Please design the bearing for the cross bar that links the two suspension rockers of a tracked robot. The bar's steel hub is 76 mm long, 70 mm outside and bored 48 mm. It swings ±5° on an upright steel post of 40 mm. One bearing goes in at each end of the hub, and a grease nipple enters at mid-length.

The post's shoulder below, 64 mm across, and a washer above, 60 mm across, stand 84.3 mm apart; the hub must not rub on either. The worst pull on the bar is 17.4 kN, midway between the two bearings. The bar's own weight rests on the lower one. Mud and water reach the joint. We need 120 a year.

Slow swinging under load, with grease and dirt, suits a plain bronze bush turned from bar.

Each bush takes half the pull, 8.7 kN. The sleeve reaches 25 mm into the hub, and with its flange it bears on about 27 mm of the post: 8,700 / (40 × 27) = 8 MPa, which is low for phosphor bronze. Two sleeves leave 26 mm free in the middle of the hub, where the nipple fills a grease chamber.

A 4 mm flange, 60 mm across, carries the weight and keeps the hub off shoulder and washer. Two flanges and the hub make 84 mm, so 0.3 mm of end play remains.

The outside is 48.07 mm for a press fit. Pressing closes the bore, so I turn it to 40.1 mm; even if all 0.07 mm came through, the post would still turn. A 1 mm chamfer leads the sleeve into the hub.

CAD program (build123d, mm):

```python
"""Bar bush."""

from build123d import *

BUSH_FLANGE = 4
BAR_POST_D = 40


def chamfered(section):
    """The points of a half section of (radius, z) corners; a third number chamfers that corner."""
    points, corners = [], [Vector(*c[:2]) for c in section]
    for k, (corner, given) in enumerate(zip(corners, section)):
        beside = (corners[k - 1], corners[(k + 1) % len(corners)])
        points += [corner + (p - corner).normalized() * given[2] for p in beside] if len(given) > 2 else [corner]
    return points


def turned(*section):
    """Revolves a half section about Z."""
    with BuildSketch(Plane.XZ) as half:
        with BuildLine():
            Polyline(*chamfered(section), close=True)
        make_face()
    revolve(half.sketch, Axis.Z)


def flanged_bush(bore, outside, long, flange):
    turned((bore / 2 + 0.05, -BUSH_FLANGE, 1), (flange / 2, -BUSH_FLANGE, 0.5), (flange / 2, 0), (outside / 2 + 0.035, 0), (outside / 2 + 0.035, long, 1), (bore / 2 + 0.05, long, 0.5))


with BuildPart() as part:
    flanged_bush(BAR_POST_D, BAR_POST_D + 8, 25, 60)

result = part.part
```
